We need the upper half of a clamp that holds a drone's arm tube inside its body. Take the tube's axis as datum.

- The tube is 30 mm in diameter.
- The lower half is a saddle whose top face lies 0.5 mm below the axis. It has M3 threads 18.5 mm to either side.
- The body's roof plate lies flat, 21 mm above the axis, with 3.4 mm holes over those threads. Long screws come down through the plate and your part.

At full thrust the tube pushes up into the clamp with 835 N. The clamp must grip before it touches the saddle. It works outdoors, in damp air with traces of crop chemicals. We build 1,600 a year.

The cap has to fill the space from tube to roof and carry 835 N to two screws 37 mm apart.

I mill it from 6061 plate and anodise it against the damp. It is 10 mm along the tube and 48 mm wide, which leaves 3.8 mm of metal outside each 3.4 mm screw hole.

Its top is flat at 21 mm, so 6 mm remains over the tube. Taken as a beam between the screws, with all the load in the middle, that section sees 835 x 37/4 / 60 = 129 MPa. This is about half the alloy's yield, and the roof plate helps.

The underside stops 0.5 mm above the axis. With the saddle's 0.5 mm, that leaves a 1 mm gap, so the screws squeeze the tube and not the two halves. Small chamfers at the bore's edges keep them from scoring the tube.

The model, in FreeCAD:

```python
"""Root cap."""

import math

import FreeCAD as App
import Part
from FreeCAD import Vector

BODY_ROOM = 42
CLAMP_W, CLAMP_T, CLAMP_GAP, CLAMP_PITCH = 48, 10, 1, 37
ARM_D = 30
LEAD_IN = 0.5
CLEAR = {3: 3.4, 4: 4.5, 5: 5.5}
NORTH = Vector(0, 1, 0)


def hole(d, start, way, depth):
    return Part.makeCylinder(d / 2, depth, start, way)


def both(size):
    return -size / 2, size / 2


def clamp_half(side):
    """The outline of the lower (-1) or upper (1) half of a root clamp, about the tube's axis."""
    r = ARM_D / 2
    inner, outer = side * CLAMP_GAP / 2, side * BODY_ROOM / 2
    # the lead-in runs from the flat to a point LEAD_IN along the bore
    flat_x = math.sqrt(r**2 - inner**2) + LEAD_IN
    angle = math.asin(CLAMP_GAP / 2 / r) + LEAD_IN / r
    bore_x, bore_y = r * math.cos(angle), side * r * math.sin(angle)
    right, left = Vector(bore_x, bore_y, 0), Vector(-bore_x, bore_y, 0)
    sides = Part.makePolygon([
        right,
        Vector(flat_x, inner, 0),
        Vector(CLAMP_W / 2, inner, 0),
        Vector(CLAMP_W / 2, outer, 0),
        Vector(-CLAMP_W / 2, outer, 0),
        Vector(-CLAMP_W / 2, inner, 0),
        Vector(-flat_x, inner, 0),
        left,
    ])
    bore = Part.Arc(left, Vector(0, side * r, 0), right).toShape()
    return Part.Face(Part.Wire(sides.Edges + [bore]))


outline = clamp_half(1).translated(Vector(0, 0, -CLAMP_T / 2))
cap = outline.extrude(Vector(0, 0, CLAMP_T))
for x in both(CLAMP_PITCH):
    cap = cap.cut(hole(CLEAR[3], Vector(x, 0, 0), NORTH, BODY_ROOM / 2))

result = cap
Part.show(result)
```
